- Joins a landing skid to the corner of a drone's frame.
- Datum: the cross beam's axis on the side rail's inner face; x outward, z up.
- The part is clamped between that face and the beam's end, 12 mm apart, by two M8 bolts along x at y = 0, z = ±12. An 18 mm cable hole passes at y = −26, z = 0.
- Skid: upright tube, 28 mm across, on the axis x = 19, y = −21. Its top end stands at z = −49.
- Outboard of the datum face, the rail's underside comes down to z = −41 above the skid.
- The skid yields at 190 N m and must bend before this part fails.
- The skid is replaceable with hand tools.
- Mud and chemicals; 2,000 a year.

The weak place is the plate between rail and beam, whose thickness is given as 12 mm. I make it 58 mm wide: 58 × 12² / 6 = 1,392 mm³, and at about 165 MPa for heat-treated A356 that bears 230 N m, above the skid's 190. Gravity die-casting gives sound, heat-treatable metal for this.

The socket hangs outboard of the plate, below the rail. It is 35 mm across over a 28.2 mm bore and grips 57 mm of tube. A web joins its upper half to the plate. The lower part stays free and has a 3 mm slit, so two M4 screws through its ears can close it on the tube and release it again.

A slide cores the bore. The plate's inner face and top edge are machined, the bore is finished to size with a 1.5 mm lead-in, and the holes are drilled in a jig.

The part in CadQuery (millimetres):

```python
"""Left leg socket."""

import math
import cadquery as cq

BOTH = (1, -1)
BEAM_Y = 228
BEAM_Z = 566
LEG_PLATE_T = 12  # bears more bending than the skid's tube
PORT_OFF = 12
CABLE_HOLE = (254, BEAM_Z)
CABLE_HOLE_D = 18
LEG_D = 28
LEG_OFF, LEG_SOCKET_D, LEG_SOCKET_TOP, LEG_SOCKET_END, LEG_SEAT = (19, 21), 35, -44, -106, -49
LEG_SCREWS = [(44, -82), (44, -97)]
SHUT_OFF = 5


def inset(points, by):
    """The polygon with every side moved inward."""
    sense = math.copysign(1, sum(a[0] * b[1] - b[0] * a[1] for a, b in zip(points, points[1:] + points[:1])))
    moved = []
    for a, b, c in zip(points[-1:] + points[:-1], points, points[1:] + points[:1]):
        m, n = (cq.Vector(p[1] - q[1], q[0] - p[0], 0).normalized() * sense for p, q in ((a, b), (b, c)))
        step = (m + n) * (by / (1 + m.dot(n)))
        moved.append((b[0] + step.x, b[1] + step.y))
    return moved


def drafted(points, z0, z1, draft, plane="XY"):
    """A prism from z0 to z1 that narrows toward z1 by the draft angle."""
    far = inset(points, abs(z1 - z0) * math.tan(math.radians(draft)))
    return (
        cq.Workplane(plane)
        .workplane(offset=z0)
        .polyline(points)
        .close()
        .workplane(offset=z1 - z0)
        .polyline(far)
        .close()
        .loft(ruled=True)
    )


def oblong(x0, x1, y0, y1):
    return [(x0, y0), (x1, y0), (x1, y1), (x0, y1)]


def post(d, at, z0, z1):
    """An upright round boss or hole."""
    return cq.Workplane("XY", origin=(*at, z0)).circle(d / 2).extrude(z1 - z0)


LEG_EAR_HALF, LEG_PLATE_TOP, LEG_WEB_END, LEG_SLIT_END, LEG_PLAY, LEG_LEAD = 7, 24, -72, -66, 0.2, 1.5
LEG_WEB_FOOT = LEG_WEB_END - LEG_OFF[0] * math.tan(math.radians(SHUT_OFF))  # the web's lower edge, at the socket's axis
LEG_PLATE = [(-16, 20), (-12, LEG_PLATE_TOP + 0.5), (36, LEG_PLATE_TOP + 0.5), (42, 16), (42, LEG_SEAT), (39.6, LEG_WEB_END), (2.4, LEG_WEB_END), (-16, LEG_SEAT)]


def make_right_leg_socket():
    """A slit socket, joined over its upper half to a plate that lies between rail and beam; the origin is the beam's axis on the rail's inner face.
    The plate's section of 58 x 12 bears 230 N m, so the skid, which yields at 190, bends first."""
    x, y = LEG_OFF
    half, top = LEG_SOCKET_D / 2, LEG_SOCKET_TOP

    plate = drafted(LEG_PLATE, 0, -LEG_PLATE_T, 2, "YZ").cut(
        cq.Workplane("XZ", origin=(0, y, 0))
        .polyline([(-LEG_PLATE_T - 2, LEG_SEAT + 4), (-2, LEG_WEB_END - 1), (-LEG_PLATE_T - 2, LEG_WEB_END - 1)])
        .close()
        .extrude(50, both=True)
    )

    web_profile = (
        cq.Workplane("XZ", origin=(0, y + 30, 0))
        .polyline([(0, top + 4), (0.5, top), (x, top - 0.5), (x, LEG_WEB_FOOT), (0, LEG_WEB_END)])
        .close()
        .extrude(60)
        .edges(cq.selectors.NearestToPointSelector((0.5, y, top)))
        .fillet(3)
    )
    web = drafted(oblong(y - half - 0.6, y + half + 0.6, LEG_WEB_END - 5, top + 8), 0, x, 1.5, "YZ").intersect(web_profile)

    barrel = oblong(-5, 50, LEG_SOCKET_END, top - 1)
    socket = plate.union(web).union(
        post(LEG_SOCKET_D, LEG_OFF, LEG_SOCKET_END, top - 1).intersect(
            drafted(barrel, x, x + 20, 1, "YZ").union(drafted(barrel, x, x - 20, 1, "YZ"))
        )
    )
    ear = [(y + 10, -73), (y + 27, -76), (y + 29, -79), (y + 29, -101), (y + 26, LEG_SOCKET_END + 1), (y + 10, LEG_SOCKET_END + 1)]
    for way in BOTH:
        socket = socket.union(drafted(ear, x, x + way * LEG_EAR_HALF, 1.5, "YZ"))
    socket = socket.cut(drafted(oblong(x - 1.5, x + 1.5, y, y + 40), LEG_SOCKET_END - 1, LEG_SLIT_END, 0.6))

    socket = socket.cut(cq.Workplane("XY", origin=(0, 0, LEG_PLATE_TOP)).rect(200, 200).extrude(10))
    bore = LEG_D + LEG_PLAY
    socket = socket.cut(post(bore, LEG_OFF, LEG_SOCKET_END - 1, LEG_SEAT))
    lead = cq.Solid.makeCone(bore / 2 + LEG_LEAD, bore / 2, LEG_LEAD, cq.Vector(x, y, LEG_SOCKET_END), cq.Vector(0, 0, 1))
    socket = socket.cut(cq.Workplane(obj=lead))
    for at, d in leg_plate_holes():
        socket = socket.cut(cq.Workplane("YZ").center(*at).circle(d / 2).extrude(-LEG_PLATE_T))
    for d, depth in ((4.5, LEG_EAR_HALF), (4, -LEG_EAR_HALF)):
        socket = socket.cut(cq.Workplane("YZ", origin=(x, 0, 0)).pushPoints(LEG_SCREWS).circle(d / 2).extrude(depth))
    return socket


def leg_plate_holes():
    return [((0, PORT_OFF), 8.5), ((0, -PORT_OFF), 8.5), ((CABLE_HOLE[0] - BEAM_Y, 0), CABLE_HOLE_D)]


def make_left_leg_socket():
    return make_right_leg_socket().mirror("XZ")


result = make_left_leg_socket()
```
